Under each M4 power screw of a panel relay, a cable lug up to 10 mm wide needs a flat metal seat that passes 25 A into the post below and stays square while the screw is tightened to 1.2 N m. The post is 8 mm in diameter with a 0.2 mm chamfer at its top face, and a knurled collar of 5.6 mm stands 0.7 mm above that face; the screw's washer is 8 mm wide. A plastic rim lies 4 mm below the post's face, and the next terminal, with an identical seat, is offset 13.7 mm across and 17.2 mm along, with at least 5 mm of air required between the two. Production is 150,000 a year in a damp cabinet.

The lug's width sets the size. I bend two edges down for stiffness, with a 0.65 mm inside radius, and a 13.5 mm wide plate then keeps 10.6 mm flat. Its length is 11.5 mm, which leaves 17.2 - 11.5 = 5.7 mm of air to the next terminal. The edges reach 2.2 mm below the post's face and clear the plastic rim by 1.8 mm.

Half-hard brass strip, 0.8 mm thick, bends without cracking and runs through a progressive die; nickel plating protects it from damp. The 5.5 mm hole presses onto the 5.6 mm knurled collar, so the plate neither turns nor drops off when the screw is out.

The strip is 0.1 mm thicker than the collar is high, so the washer presses on the plate. At 1.2 N m the screw pulls about 1.2 / (0.2 x 0.004) = 1,500 N. On the 21 mm² ring between collar and chamfer that is 72 MPa, which brass bears.

CAD program (CadQuery, mm):

```python
"""Load terminal plate."""

import cadquery as cq

BOARD_T = 1.2
BOARD_Z = 8.4
BOARD_TOP = BOARD_Z + BOARD_T
PLATE_T = 0.8
PLATE_BEND_R = 0.65
KNURL_GRIP = 0.1  # the hole is this much smaller than the post's knurled collar
LINK_T = 1
LOAD = dict(thread=4, pitch=0.7, screw_l=10, neck_d=3.5, head_d=7, head_h=2.6, cross=5, cross_w=1,
            washer_d=8, washer_bore=3.7, spring_d=7, spring_t=1.2,
            plate_w=13.5, plate_l=11.5, plate_h=3, collar_d=5.6,
            post_d=8, post_foot=BOARD_TOP + LINK_T, spigot_d=5, tapped=10, drilled=11.2, torque=1.2, pull=100)
size = LOAD

foot = cq.Workplane("XY", origin=(0, 0, PLATE_T - size["plate_h"]))
inside = (
    foot.box(size["plate_w"] - 2 * PLATE_T, size["plate_l"], size["plate_h"] - PLATE_T, centered=(True, True, False))
    .edges("|Y and >Z").fillet(PLATE_BEND_R)
)
result = (
    foot.box(size["plate_w"], size["plate_l"], size["plate_h"], centered=(True, True, False))
    .edges("|Y and >Z").fillet(PLATE_BEND_R + PLATE_T)
    .cut(inside)
    .faces(">Z").workplane(origin=(0, 0, 0))
    .hole(size["collar_d"] - KNURL_GRIP)
)
```
